- Second idler of a servo's train, standing directly above the motor's pinion. z from the case's underside.
- Axis: fixed steel pin, 1.5 mm, greased.
- Below it a fixed hood encloses that pinion: radius 3.0 mm up to z 22.7, then 2.0 mm up to z 24.6, where it takes thrust.
- Upper thrust face: z 30.8.
- Driven at z 21.0 to 23.0 by a 10-tooth acetal pinion, module 0.3, 20°, shift +0.45, centres 9.0. Ratio 49 : 10. That pinion's own wheel lies underneath, top at z 21.0.
- Drives a PA6-GF30 wheel at z 27.7 to 30.7: 35 teeth, module 0.4, shift -0.06, centres 9.0. Ratio 35 : 9. Its pinion, 7.75 mm across, fills z 23.1 to 27.7 on the same axis.
- Worst stall: 67 mN m.
- 200,000 a year.

The input is low, the output is high, and a fixed hood fills the middle. So the gear becomes a bell: the wheel at its rim, the pinion on its crown. The bell's outer radius of 4.3 mm leaves 0.8 mm to the neighbouring pinion. Its 1 mm wall leaves 0.3 mm round the hood.

The tooth load acts near the top, at 67 N mm / 1.8 mm = 37 N, and would tilt a short bore. A hub inside the bell extends the bore to 6.0 mm, from z 24.7 to 30.7.

Moulded acetal suits the greased pin. The nine-tooth pinion has a shift of +0.6, which thickens its roots; I estimate 47 MPa there in a stall, against a yield of 65.

The wheel is 1.3 mm thick and passes 0.4 mm above the one below. Its gate therefore sits in a 0.5 mm dimple, so the stub can't rub.

CAD program (FreeCAD, mm):

```python
"""Second gear. A bell that sits over the frame's hood: the wheel at its rim, the pinion on its crown. A long hub keeps it upright on the pin."""

import math
import FreeCAD as App
import Part
from FreeCAD import Vector

WALL = 1.0
DRAFT = 1.0
LEAD_IN = 0.3
ROOT_R = 0.3
HOOD_TOP = 24.6
PIN_BOSS_TOP = 19.9
PRESSURE_ANGLE = 20.0
BACKLASH = 0.03  # with the bearings' play it leaves 1.2 degrees at the output
STAGE_2 = dict(module=0.3, wheel=(49, 0.08, 15.3, 14.0))
STAGE_3 = dict(module=0.4, pinion=(9, 0.6, 4.7, 3.0))
END_PLAY, WHEEL_GAP = 0.1, 0.4  # at each thrust face, and between wheels that pass over each other
GEAR_BORE = 1.53  # formed on ground core pins, which are sized at the first shots to hold +0.02
FIRST_FACE, SECOND_FACE, THIRD_FACE, OUTPUT_FACE = 1.0, 1.3, 3.0, 4.2
FIRST_Z = PIN_BOSS_TOP + END_PLAY
SECOND_Z = FIRST_Z + FIRST_FACE + WHEEL_GAP
OUTPUT_Z = SECOND_Z + SECOND_FACE + WHEEL_GAP
THIRD_WHEEL_Z = OUTPUT_Z + OUTPUT_FACE + WHEEL_GAP
BELL_TOP = THIRD_WHEEL_Z - WHEEL_GAP
TRAIN_TOP = THIRD_WHEEL_Z + THIRD_FACE
BELL_R, BELL_EDGE, HUB_R = 4.3, 0.8, 1.8
SECOND_GATE_R = 5.0
GATE_D = 1.2
GATE_SINK = 0.1
GATE_DIMPLE_D, GATE_DIMPLE_DEPTH = 2.4, 0.5


def lean(height, angle):
    """How far a drafted wall leans over its height."""
    return height * math.tan(math.radians(angle))


def polar(r, degrees, z):
    return Vector(r * math.cos(math.radians(degrees)), r * math.sin(math.radians(degrees)), z)


def bore(d, depth, lead_in, z, flare=0.6):
    """A flat-bottomed hole from z up, with a lead-in."""
    mouth = Part.makeCone(d / 2 + flare * lead_in, d / 2, lead_in, Vector(0, 0, z))
    return mouth.fuse(Part.makeCylinder(d / 2, depth - lead_in, Vector(0, 0, z + lead_in)))


def rings(part, z):
    """The whole circles among a part's edges at that height."""
    return [e for e in part.Edges if isinstance(e.Curve, Part.Circle) and e.isClosed() and abs(e.CenterOfMass.z - z) < 0.01]


def gear_outline(stage, member, toward, z):
    """Involute teeth with round roots. A pinion points a tooth, and a wheel a gap, toward its mate."""
    module, (teeth, shift, tip_d, root_d), alpha = stage["module"], stage[member], math.radians(PRESSURE_ANGLE)
    base, tip, root = module * teeth / 2 * math.cos(alpha), tip_d / 2, root_d / 2
    involute = lambda a: math.tan(a) - a
    half = lambda r: math.degrees((math.pi / 2 + 2 * shift * math.tan(alpha) - BACKLASH / module / 2) / teeth + involute(alpha) - involute(math.acos(min(base / r, 1))))
    foot, pitch = max(base, root + 0.3 * module), 360 / teeth
    flank = (foot, foot + 0.45 * (tip - foot), tip)
    edges = []
    for k in range(teeth):
        mid = toward + pitch * (k + (0.5 if member == "wheel" else 0))
        rise = [polar(r, mid - half(r), z) for r in flank]
        fall = [polar(r, mid + half(r), z) for r in reversed(flank)]
        edges.append(Part.Arc(*rise).toShape())
        edges.append(Part.LineSegment(rise[-1], fall[0]).toShape())
        edges.append(Part.Arc(*fall).toShape())
        edges.append(Part.Arc(fall[-1], polar(root, mid + pitch / 2, z), polar(foot, mid + pitch - half(foot), z)).toShape())
    return Part.Face(Part.Wire(edges))


crown, hub_under = BELL_TOP - WALL, HOOD_TOP + END_PLAY
base_point = Vector(0, 0, SECOND_Z)

gear = gear_outline(STAGE_2, "wheel", 0, SECOND_Z).extrude(Vector(0, 0, SECOND_FACE))
bell = Part.makeCone(BELL_R, BELL_R - lean(BELL_TOP - SECOND_Z, DRAFT), BELL_TOP - SECOND_Z, base_point)
gear = gear.fuse(bell).removeSplitter()
gear = gear.cut(Part.makeCone(BELL_R - WALL, BELL_R - WALL - lean(crown - SECOND_Z, DRAFT), crown - SECOND_Z, base_point))
gear = gear.makeFillet(BELL_EDGE, rings(gear, BELL_TOP))
gear = gear.makeFillet(ROOT_R, rings(gear, crown) + rings(gear, SECOND_Z + SECOND_FACE))

pinion = gear_outline(STAGE_3, "pinion", 0, BELL_TOP).extrude(Vector(0, 0, TRAIN_TOP - BELL_TOP))
hub = Part.makeCylinder(HUB_R, crown - hub_under, Vector(0, 0, hub_under))
gear = gear.fuse(pinion).fuse(hub).removeSplitter()
gear = gear.cut(bore(GEAR_BORE, TRAIN_TOP - hub_under, LEAD_IN, hub_under))

# The gate's stub stands in a dimple, clear of the first wheel
gear = gear.cut(Part.makeCone(GATE_DIMPLE_D / 2, GATE_DIMPLE_D / 2 - 0.2, GATE_DIMPLE_DEPTH, Vector(SECOND_GATE_R, 0, SECOND_Z)))
gear = gear.fuse(Part.makeCylinder(GATE_D / 2, GATE_DIMPLE_DEPTH, Vector(SECOND_GATE_R, 0, SECOND_Z + GATE_SINK)))

result = gear.removeSplitter()
Part.show(result)
```
